This is the input gear of a small planetary gearbox. It sits on a plain round pin, ground to Ø6.02 mm and 10.5 mm long, whose shoulder is the datum.

Three planets of 36 teeth, module 0.5 and 20° pressure angle, run round it at 15 mm centre distance. The ratio to the fixed ring of 96 teeth must be 5:1. The planets lie between 2.25 and 10.75 mm from the shoulder and float by 0.05 mm either way. A planet carrier turns at 11.3 mm and must not be touched.

The peak is 1.2 N m in both directions at up to 6000 rpm, in grease for life. Play in the teeth counts, since the unit positions parts. 200 a year.

A 5:1 ratio against 96 ring teeth fixes the sun at 24 teeth, with a tip diameter of 13 mm. The width of 10.8 mm covers the planets over their whole float and stays 0.5 mm off the carrier.

Each planet takes 1.2 / (3 × 0.006) = 67 N, about 47 MPa at the tooth root, so wear and not bending picks the material. 16MnCr5 is turned, hobbed and case-hardened. The case is only 0.1 mm deep, because a deeper one would harden these small teeth through. Each tooth is thinned by 0.012 mm for running clearance.

The bore is ground to Ø6, a 0.02 mm press on the pin. At a friction of 0.12 that holds roughly 16 N m, far above the 1.2 needed, so no keyway cuts into the 2.4 mm between bore and tooth root. Chamfers of 0.3 mm at both ends of the bore start the press.

The part in CadQuery (millimetres):

```python
"""First sun."""

import math
import cadquery as cq

LEAD = 0.3  # lead-in chamfer of small fits

MODULE = 0.5
SUN_TEETH = 24
THINNING = 0.012  # off each tooth; with as much off the planets' and the ring's teeth, the planet carrier has 5.5 arcmin of play, and under 10 with the play in the planets' bearings
SUN_D = MODULE * (SUN_TEETH + 2)
STAGE_1_Y = 44.5
SUN_1_Y = 33.2
SUN_1_BORE_D = 6
END_PLAY = 0.5  # between a sun's teeth and the carrier ahead
SUN_1_W = STAGE_1_Y - SUN_1_Y - END_PLAY


def flank(teeth, r, extra):
    """Half the angle that an involute tooth fills at the radius r; extra thickens it at the pitch circle."""
    pitch_r, involute = MODULE * teeth / 2, lambda a: math.tan(a) - a
    base_r = pitch_r * math.cos(math.radians(20))
    return (math.pi * MODULE / 2 + extra) / (2 * pitch_r) + involute(math.radians(20)) - involute(math.acos(min(base_r / r, 1)))


def tooth_corners(teeth, root_d, tip_d, extra):
    """For each tooth, three points up one flank and three down the other."""
    radii = (root_d / 2, MODULE * teeth / 2, tip_d / 2)
    polar = [(r, -flank(teeth, r, extra)) for r in radii] + [(r, flank(teeth, r, extra)) for r in radii[::-1]]
    middles = [2 * math.pi * k / teeth for k in range(teeth)]
    return [[(r * math.cos(middle + a), r * math.sin(middle + a)) for r, a in polar] for middle in middles]


def toothed(corners, root_d):
    """root_d: the gaps are rounded down to this circle."""
    outline = cq.Workplane("XZ").moveTo(*corners[0][0])
    for k, (tooth, after) in enumerate(zip(corners, corners[1:] + corners[:1])):
        gap = 2 * math.pi * (k + 0.5) / len(corners)
        outline = (
            outline.threePointArc(tooth[1], tooth[2])
            .lineTo(*tooth[3])
            .threePointArc(tooth[4], tooth[5])
            .threePointArc((root_d / 2 * math.cos(gap), root_d / 2 * math.sin(gap)), after[0])
        )
    return outline.close()


corners = tooth_corners(SUN_TEETH, MODULE * (SUN_TEETH - 1.8), SUN_D + 0.1, -THINNING)
teeth = toothed(corners, MODULE * (SUN_TEETH - 2.5)).extrude(-SUN_1_W)

sun = (
    cq.Workplane("XZ")
    .circle(SUN_D / 2)
    .circle(SUN_1_BORE_D / 2)
    .extrude(-SUN_1_W)
    .edges("%CIRCLE")
    .chamfer(LEAD)
    .intersect(teeth)
)

result = sun
```
